The driver of a stand-on truck steers at a sloping panel on top of the motor cabinet. We need its cover, 100 a year.

x runs forward from the truck's rear face, y across from the cover's low edge, v up the slope from height 40 at y 0. Height counts from the cabinet frame's top.

1. The rim follows the frame: x 8 to 543 at y 0, x 78 to 543 at y 556.
2. Two steel bridges at x 135 and 495 support it. Their tops rise at 16° from height 36 at y 0. Each has M6 threads at v 70 and 490.
3. Controls with 22 mm necks: steering wheel at x 265, v 110; key switch at 88, 345; stop button at 290, 505. A display's lead passes at 276, 340.
4. It must rest on the bridges even when its edge is trimmed unevenly.
5. No sharp edges; hands and sleeves rub on it daily, indoors.

A large, shallow shell in these numbers suits vacuum forming: one simple tool, and ABS sheet that comes coloured and tough. Injection tooling for 100 a year would not pay.

The shape must leave the tool, so the walls lean in by 3°. The top edges are rounded to 14 mm and the plan corners to between 25 and 95 mm. This keeps the sheet from thinning too far and suits the driver's hands. The wall is drawn an even 4 mm thick, and the top lies flat on the bridges. Forming won't keep it even: the shell has about 1.8 times the area of its rim's outline, so 4 mm sheet would average only 2.2 mm. It must start as 6 mm sheet, which averages 3.3 mm, drawn over a tool with the inside's shape, so that the top still fits the bridges. The high corners thin most and should be measured on the first cover.

The height grows from about 40 mm at the low edge to nearly 200 mm at the high one. The rim ends 1.5 mm above the frame. If it touched, an uneven trim would lift the panel off its bridges. Trimming leaves the edge square, where hands and sleeves can rub on it, so both its corners are then scraped round to 1 mm.

Four 6.6 mm screw holes and four 22.5 mm holes are drilled in a jig after trimming, since forming alone wouldn't place them well enough.

CAD program (FreeCAD, mm):

```python
"""Console. The brief's y 0 is y = 72 here, and its height 0 is z = 1345."""

import math
import FreeCAD as App
import Part
from FreeCAD import Vector

FREE = {3: 3.4, 4: 4.5, 5: 5.5, 6: 6.6, 8: 9, 10: 11, 12: 13.5, 14: 15.5, 16: 17.5, 20: 22}  # ISO 273 clearance holes
HALF = 635
BULK_X = 545
COVER_T = 3
INSIDE = HALF - COVER_T
FRAME_T = 5
CABINET_TOP = 1340
CONSOLE_RIM = CABINET_TOP + FRAME_T
CONSOLE_Y, CONSOLE_Z, CONSOLE_SLOPE, SHELL_T, DRAFT = 72, 1385, 16, 4, 3
BRIDGE_X = (135, 495)
CONSOLE_SCREW_V = (70, 490)
HAND_WHEEL_AT, POD_AT, KEY_AT = (265, 110), (276, 340), (88, 345)  # x, and distance up the console's slope
RIM_GAP = 1.5
RIM_R = 1  # scraped on both corners of the trimmed rim
PANEL_HOLE = 22.5
REAR_STOP_AT = (290, 505)


def outline(corners, z):
    """A closed wire at height z through corners (x, y, radius), with an arc at each corner."""
    points = [Vector(x, y, z) for x, y, r in corners]
    runs = []
    for k, here in enumerate(points):
        r = corners[k][2]
        back = (points[k - 1] - here).normalize()
        on = (points[(k + 1) % len(points)] - here).normalize()
        half = (math.pi - back.getAngle(on)) / 2
        leg = r * math.tan(half)
        middle = (back + on).normalize() * (r * (1 / math.cos(half) - 1))
        runs.append((here + back * leg, here + middle, here + on * leg))
    edges = []
    for k, run in enumerate(runs):
        edges.append(Part.Arc(*run).toShape())
        edges.append(Part.LineSegment(run[2], runs[(k + 1) % len(runs)][0]).toShape())
    return Part.Wire(edges)


ON_CONSOLE = App.Placement(Vector(0, CONSOLE_Y, CONSOLE_Z), App.Rotation(Vector(1, 0, 0), CONSOLE_SLOPE))  # y up the slope


def console_plan(inset=0.0, draft=0.0):
    """The console's rim, which follows the cabinet frame; draft moves every side in squarely."""
    both = inset + draft
    y0, y1, x1 = CONSOLE_Y + both, INSIDE - 4 - both, BULK_X - 2 - both
    back = lambda y: 8 + inset + draft * math.hypot(1, 1 / 8) + (y - CONSOLE_Y) / 8
    return [(back(y0), y0, 35 - both), (x1, y0, 25 - both), (x1, y1, 25 - both), (back(y1), y1, 95 - both)]


def console_form(wall):
    """The console's outside, or with a wall its inside."""
    z, height = CONSOLE_RIM + RIM_GAP, 220
    bottom = outline(console_plan(wall), z)
    top = outline(console_plan(wall, height * math.tan(math.radians(DRAFT))), z + height)
    form = Part.makeLoft([bottom, top], True, True)
    above = Part.makeBox(1000, 1000, 400, Vector(-200, -200, -wall))
    form = form.cut(above.transformed(ON_CONSOLE.toMatrix()))
    to_slope = ON_CONSOLE.inverse()
    edges = [e for e in form.Edges if all(abs(to_slope.multVec(v.Point).z + wall) < 1e-3 for v in e.Vertexes)]
    return form.makeFillet(14 - wall, edges)


def make_console():
    console = console_form(0).cut(console_form(SHELL_T))
    rim = [e for e in console.Edges if all(abs(v.Z - CONSOLE_RIM - RIM_GAP) < 1e-3 for v in e.Vertexes)]
    console = console.makeFillet(RIM_R, rim)
    normal = ON_CONSOLE.Rotation.multVec(Vector(0, 0, 1))
    holes = [Part.makeCylinder(d / 2, 7, ON_CONSOLE.multVec(Vector(x, v, -6)), normal) for (x, v), d in CONSOLE_HOLES]
    return console.cut(holes)


CONSOLE_SCREWS = [(x, v) for x in BRIDGE_X for v in CONSOLE_SCREW_V]
CONSOLE_HOLES = [(at, FREE[6]) for at in CONSOLE_SCREWS] + [(at, PANEL_HOLE) for at in (HAND_WHEEL_AT, KEY_AT, POD_AT, REAR_STOP_AT)]

result = make_console()
Part.show(result)
```
